- Stops the sliding jaw of a drill press vise from lifting; travels with it under the bed.
- Datum: the jaw's plate seat, with lengths ahead (toward the work) or behind.
- It is screwed to the flat underside of the jaw's tongue, 38.85 mm wide, from 49 mm behind to 9.5 mm ahead. Two tapped M6 holes lie on the centre line, 38.5 mm behind and 2.5 mm ahead.
- It hooks under lips either side of a 39 mm slot, 0.15 mm above the tongue's underside.
- Room: a track 54 mm wide that ends 28 mm ahead with 8 mm corner radii, its lips starting 50 mm behind; 14.8 mm down to the table, including screw heads and washers (3.8 mm).
- Load: the clamped jaw tips back with 120 N m about a line 7.5 mm behind the seat.
- Chips and oil. 3,000 a year.

The lifting force falls as the keeper reaches further forward, so it runs to 22 mm ahead of the seat. There it carries 120 N m / 29.5 mm = 4.1 kN.

It is a flat plate, 70 × 52 × 10 mm, laser cut from S355 and blackened. The width puts 6.5 mm under each lip and leaves 1 mm to each side of the track. Corners of 3 mm pass the track's rounded end.

The nose overhangs the front screw by 19.5 mm. Bending there is 4.1 kN × 19.5 mm = 80 N m, about 106 MPa across the 6.6 mm hole, well under the steel's 355 MPa yield. The 10 mm thickness leaves 1 mm between the screw heads and the table.

Both holes are plain clearance holes. The machined faces of tongue and lips set the play, so nothing needs adjusting.

The part in OpenSCAD (millimetres):

```openscad
// Keeper. It reaches past the tongue's nose, where it holds the jaw down.

$fn = 96;

CAST_R = 3;
KEEPER_W = 52;
KEEPER_L = 70;
KEEPER_T = 10;
KEEPER_Y = -13;
KEEPER_SCREWS_Y = [-38.5, 2.5];
M6_CLEAR = 6.6;
eps = 0.01;

module rounded_rectangle(w, l, r) {
    offset(r = r)
        square([w - 2 * r, l - 2 * r], center = true);
}

module keeper() {
    difference() {
        translate([0, KEEPER_Y, 0])
            linear_extrude(height = KEEPER_T)
                rounded_rectangle(KEEPER_W, KEEPER_L, CAST_R);
        for (y = KEEPER_SCREWS_Y)
            translate([0, y, -eps])
                cylinder(h = KEEPER_T + 2 * eps, d = M6_CLEAR);
    }
}

keeper();
```
